A tracked firefighting robot carries its battery on the flat aluminium floor of a welded hull. This part locates the battery on that floor.

- Battery: 310 mm across, 300 mm along, 22 kg, with a 4 mm chamfer round its underside. Its centre is the datum.
- A steel strap over the battery holds it down and sideways. Its feet reach 184.5 mm to each side and are bolted through the floor at x ±174, y ±14 mm, with M6 screws from below.
- The part must stop the battery from sliding along the robot: 124 N on 35 degree stairs, and shocks taken as 5 g, 1,080 N.
- The hull's walls stand 214 mm to each side of the centre.
- The battery is lowered in from above.
- Five a year.

Only movement along the robot is left to this part, so it is a flat frame with a lip at front and rear. I cut it by laser from 2 mm aluminium 5052, which bends well and can be welded to the aluminium floor.

The lips stand 301 mm apart inside, 0.5 mm clear of the battery at each end, and are 16 mm high outside. The battery's chamfer clears the 2 mm bend radius. At 5 g, 1,080 N pushes about 9 mm above the sheet: 9.7 N m on a root 310 mm wide and 2 mm thick, so 47 MPa, well below the alloy's yield of about 190.

The sheet is 370 mm wide, so the strap's feet lie on it, and four 6.6 mm holes pass their screws. A 260 x 249 mm window saves about 0.35 kg and leaves a 25 mm band under the battery's edge.

CAD program (build123d, mm):

```python
"""Battery tray."""

from build123d import *

battery_size, battery_y = (310, 300, 160), -110
SIDES = (1, -1)  # left, right
CUT = Mode.SUBTRACT
CLEAR = {3: 3.4, 4: 4.5, 5: 5.5, 6: 6.6, 8: 9, 10: 11, 12: 13.5}


def outline(points, plane=Plane.XY, r=0):
    """A closed sketch through (u, v) or (u, v, corner radius); r rounds the corners that name none."""
    if sum(a[0] * b[1] - b[0] * a[1] for a, b in zip(points, [*points[1:], points[0]])) < 0:
        points = points[::-1]
    with BuildSketch(plane) as sketch:
        Polygon(*[p[:2] for p in points], align=None)
        for p in points:
            if radius := p[2] if len(p) > 2 else r:
                fillet(sketch.vertices().sort_by_distance((*p[:2], 0))[0], radius)
    return sketch.sketch


def oblong(u0, u1, v0, v1, plane=Plane.XY, r=0):
    return outline([(u0, v0), (u1, v0), (u1, v1), (u0, v1)], plane, r)


def discs(centres, d, plane=Plane.XY):
    with BuildSketch(plane) as sketch:
        with Locations(*centres):
            Circle(d / 2)
    return sketch.sketch


def bent(points, t, r, plane=Plane.XY):
    """The section of a bent sheet: one face runs through points, the metal lies to their left, r is the inner radius."""
    ways = [(Vector(b) - Vector(a)).normalized() for a, b in zip(points, points[1:])]
    near, far = [], []
    for p, a, b in zip(points, [ways[0], *ways], [*ways, ways[-1]]):
        turn = a.cross(b).Z
        radii = (0, 0) if abs(turn) < 1e-6 else (r + t, r) if turn > 0 else (r, r + t)
        shift = Vector(-a.Y - b.Y, a.X + b.X) * (t / (1 + a.dot(b)))
        near.append((*p, radii[0]))
        far.append((p[0] + shift.X, p[1] + shift.Y, radii[1]))
    return outline(near + far[::-1], plane)


def block(x0, x1, y0, y1, z0, z1, mode=Mode.ADD, r=0):
    extrude(oblong(x0, x1, y0, y1, Plane.XY.offset(z0), r), z1 - z0, mode=mode)


strap_bolts = [(side * (battery_size[0] / 2 + 19), battery_y + y) for side in SIDES for y in (-14, 14)]
strap_t = 2

reach = battery_size[1] / 2 + strap_t + 0.5
with BuildPart() as tray:
    extrude(bent([(-reach, 16), (-reach, 0), (reach, 0), (reach, 16)], strap_t, strap_t, Plane.YZ), battery_size[0] / 2 + 30, both=True)
    block(25 - battery_size[0] / 2, battery_size[0] / 2 - 25, 28 - reach, reach - 28, 0, strap_t, CUT, r=15)
    extrude(discs([(x, y - battery_y) for x, y in strap_bolts], CLEAR[6]), strap_t, mode=CUT)

result = tray.part
```
